The base of a table-top robot is closed at the back by this part, which also holds the controller's cable and the user's connectors. Datum: the base's middle plane (y) and the table (z), in mm.

- It lies in a recess 72 wide, from z = 8 to 109, corner radius 4.5 and 6.5 deep, with M4 threads at y = ±31.5, z = 20 and 100. The base's opening behind it is 54 wide, from z = 12.5 to 106.
- It holds an M25 cable gland with a 38.5 mm foot and an inside nut 30 mm across flats, three M8 air unions with 11 mm hexagons, and a 15-pole D-sub socket (27 x 10 mm opening, screws 33.3 mm apart).
- An inside bracket is fixed by two M3 screws at y = −3 and −17, z = 61.
- It needs an M4 earth point.
- Cables are pulled by hand; the hall is dry.
- It comes off for service with everything still fitted.
- Quantity: 1,200 a year.

A flat plate with a dozen or so openings and only hand loads is a job for the laser: 1.5 mm DC01 sheet, deburred and painted, with the earth points left bare. No tool is needed, and a connector can be changed by editing the cutting file.

The plate measures 71 x 100 mm, which leaves 0.5 mm all round in the recess. The cable gland is the largest fitting, so it sets the layout. It sits low at y = −8, z = 29, where its foot clears the nearest panel screw's head by about 2 mm. Its nut inside must be left with a flat downward, which clears the opening's floor by 1.5 mm; a corner would foul the floor by 0.8 mm and keep the panel from seating. The air unions stand in a column beside it at y = 19, 13 mm apart, just over the 12.7 mm across their hexagons' corners. The D-sub socket stands upright above them, since 33.3 mm between its screws fits the height better than the width left. The earth point lies at y = 8, z = 52, between gland and bracket.

CAD program (build123d, mm):

```python
"""Rear panel, drawn flat: x and y here are the brief's y and z, and z runs outward from the panel's inner face."""

from types import SimpleNamespace as Sizes
from build123d import *

SHEET = 1.5
CLEAR = {3: 3.4, 4: 4.5, 5: 5.5, 6: 6.6, 8: 9}
PANEL_HALF = 36
PANEL_SPAN = (8, 109)
PANEL_R = 4.5
PANEL_GAP = 0.5
PANEL_SCREWS, PANEL_EARTH = [(y, z) for y in (-31.5, 31.5) for z in (20, 100)], (8, 52)
CABLE_GLAND_AT = (-8, 29)
PANEL_UNIONS, PANEL_DSUB = [(19, z) for z in (20, 33, 46)], (19, 73)
BRACKET_Y = -10
SHELF_Z = 72
BRACKET_HOLES = [(-7, 11), (7, 11)]  # from the middle of a bracket's heel
BRACKET_SCREWS = [(BRACKET_Y - y, SHELF_Z - z) for y, z in BRACKET_HOLES]
CABLE_GLAND = Sizes(thread=25, bore=18, foot=38.5, foot_h=2, hexagon=13.5, collar=37, collar_h=17.5, cap=37, shoulder=32.5, height=38.5, tip=26)
UNION_THREAD = 8
DSUB_PITCH, DSUB_CUTOUT = 33.3, (27, 10)  # D-sub shell size A, 15 poles
UP = (Align.CENTER, Align.CENTER, Align.MIN)


def rod(d, z0, z1, at=((0, 0),), mode=Mode.ADD, plane=Plane.XY):
    with Locations(plane), Locations(*[(x, y, min(z0, z1)) for x, y in at]):
        Cylinder(d / 2, abs(z1 - z0), align=UP, mode=mode)


def bore(d, z0, z1, at=((0, 0),), plane=Plane.XY):
    rod(d, z0, z1, at, Mode.SUBTRACT, plane)


def rounded_plan(x0, x1, half, radius, y=0):
    with BuildSketch() as plan:
        with Locations(((x0 + x1) / 2, y)):
            RectangleRounded(x1 - x0, 2 * half, radius)
    return plan.sketch


def panel_plan(gap=0):
    """The outline of the recess; with gap, of the panel itself."""
    return rounded_plan(gap - PANEL_HALF, PANEL_HALF - gap, (PANEL_SPAN[1] - PANEL_SPAN[0]) / 2 - gap, PANEL_R - gap, sum(PANEL_SPAN) / 2)


DSUB_SCREWS = [(s * DSUB_PITCH / 2, 0) for s in (-1, 1)]


def dsub_cutout(at, turn=0):
    with BuildSketch() as cutout:
        RectangleRounded(*DSUB_CUTOUT, 2)
        with Locations(*DSUB_SCREWS):
            Circle(1.6)
    return cutout.sketch.moved(Location(at, turn))


with BuildPart() as panel:
    extrude(panel_plan(PANEL_GAP), SHEET)
    bore(CLEAR[4], 0, SHEET, [*PANEL_SCREWS, PANEL_EARTH])
    bore(CLEAR[3], 0, SHEET, BRACKET_SCREWS)
    bore(CABLE_GLAND.thread + 0.4, 0, SHEET, [CABLE_GLAND_AT])
    bore(UNION_THREAD + 0.3, 0, SHEET, PANEL_UNIONS)
    extrude(dsub_cutout(PANEL_DSUB, 90), SHEET, mode=Mode.SUBTRACT)

result = panel.part
```
